- Visible cover for the right-hand length of a television's fascia. It also holds an indicator window and a push button in place.
- Datum, in mm: x from the channel's left end, z from its mid-height, depth from the fascia face.
- Channel in the cabinet: 283.5 x 33, 9 deep, with a floor 3 thick. It has no wall at its left end, but runs on under the next plate, which stops 0.3 short of there. The floor has slots 6.6 x 2.5 at x 11, 137, 219 and 265, z ±11.3.
- Indicator window: 112 x 20, centre x 77, front face at depth 4; 108 x 16 of it must show.
- Button: 19 x 16 body, centre x 162, with a 22 x 19 flange behind. The flange's front face rests at depth 3.8, pushed forward by a 2 N spring.
- Pressed and wiped by hand; must match the painted cabinet.
- Fitted from the front, without tools.
- 60,000 needed yearly.

Fitting from the front without tools points to snap hooks, so I mould the plate in ABS and paint it to match. The skin is 2 mm thick and stops 0.3 mm inside its length of channel all round, which leaves 0.6 mm to the next plate.

Four pairs of hooks enter the slots and catch behind the 3 mm floor with 0.2 mm to spare. Each hook is about 10 mm long and 1.25 mm thick, and bends 0.55 mm on the way in. The strain is 1.5 x 1.25 x 0.55 / 10.2² = 1%, which ABS bears. A rib between the two hooks of each pair reaches the channel floor, so a thumb can't push the skin in there.

Between the ribs at x 137 and 219 it still can. Midway, beside the button, 30 N bends the skin by 30 x 82³ / (48 x 2300 x 21.6) = 7 mm if its ends turn freely, and by a quarter of that if they are held. The plate needs one more such rib, at x 180, before the mould is cut. The 39 mm of skin from there to the next rib then gives less than 0.8 mm.

Both openings have collars 1.3 mm thick. The window's collar ends at depth 4 and keeps the window in its place. It doesn't press on it: the button's spring can push the plate forward by the hooks' 0.2 mm, and the window then has that much play. The button's ends at 3.8, where the flange comes to rest against it. That opening is 19.7 x 16.7 mm, about 0.35 mm clear of the button on each side.

The model, in FreeCAD:

```python
"""Right plate. x counts from the television's middle, so the channel's left end lies at x = 77; y is the depth."""

import math

import FreeCAD as App
import Part
from FreeCAD import Vector

DRAFT = 1
FASCIA_H = 33
FASCIA_X = 360.5
GAP = 0.3
SKIN = 2
CHANNEL_Y, CHANNEL_BACK = 9, 12
LEFT_PLATE = (-FASCIA_X, -303)
CENTRE_PLATE = (-97, 77)
RIGHT_PLATE = (77, FASCIA_X)
HOOKS = {LEFT_PLATE: (-342, -320), CENTRE_PLATE: (-80, -10, 60), RIGHT_PLATE: (88, 214, 296, 342)}
HOOK_Z, HOOK_W, BARB, HOOK_CATCH = 12.5, 6, 0.6, CHANNEL_BACK + 0.2
PANEL_X, PANEL_W, PANEL_H, PANEL_Y = 154, 108, 16, 4  # the sunk indicator panel
BUTTON_X = 239
BUTTON_W = 19
BUTTON_H = 16
BUTTON_TRAVEL = 4
BUTTON_FLANGE = 1.2
BUTTON_RIM = CHANNEL_Y - BUTTON_TRAVEL
OPENINGS = [
    (PANEL_X, PANEL_W, PANEL_H, PANEL_Y, DRAFT),
    (BUTTON_X, BUTTON_W + 0.7, BUTTON_H + 0.7, BUTTON_RIM - BUTTON_FLANGE, 0.5),
]  # x, width, height, depth, draft


def block(x, w, h, front, back, taper):
    """A block centred on x, w wide and h high at the front, narrowing to the back by taper degrees a side."""
    inset = (back - front) * math.tan(math.radians(taper))
    return Part.makeWedge(
        x - w / 2, front, -h / 2, -h / 2 + inset, x - w / 2 + inset,
        x + w / 2, back, h / 2, h / 2 - inset, x + w / 2 - inset,
    )


def make_plate(ends):
    """A fascia plate with stand-off ribs and pairs of hooks; z counts from the fascia's middle."""
    catch, tip = HOOK_CATCH, HOOK_CATCH + 2.4
    profile = [
        (SKIN, HOOK_Z - 1.4),
        (tip, HOOK_Z - 1.1),
        (tip, HOOK_Z - 0.3),
        (catch + 0.5, HOOK_Z + BARB),
        (catch, HOOK_Z + BARB),
        (catch, HOOK_Z),
        (SKIN, HOOK_Z),
    ]
    outline = Part.makePolygon([Vector(-HOOK_W, y, z) for y, z in profile + profile[:1]])
    hook = Part.Face(outline).extrude(Vector(2 * HOOK_W, 0, 0))
    hook = hook.common(block(0, HOOK_W, FASCIA_H, SKIN, SKIN + tip, DRAFT))
    rib = block(0, 1.3, 18, SKIN, CHANNEL_Y, DRAFT)
    parts = [hook, hook.mirror(Vector(0, 0, 0), Vector(0, 0, 1)), rib]

    plate = Part.makeBox(
        ends[1] - ends[0] - 2 * GAP,
        SKIN,
        FASCIA_H - 2 * GAP,
        Vector(ends[0] + GAP, 0, -FASCIA_H / 2 + GAP),
    )
    return plate.multiFuse([part.translated(Vector(x, 0, 0)) for x in HOOKS[ends] for part in parts])


plate = make_plate(RIGHT_PLATE)
for x, w, h, deep, taper in OPENINGS:
    collar = block(x, w + 2.6, h + 2.6, SKIN, deep, DRAFT)
    opening = block(x, w, h, 0, deep, taper)
    plate = plate.fuse(collar).cut(opening)

result = plate.removeSplitter()
Part.show(result)
```
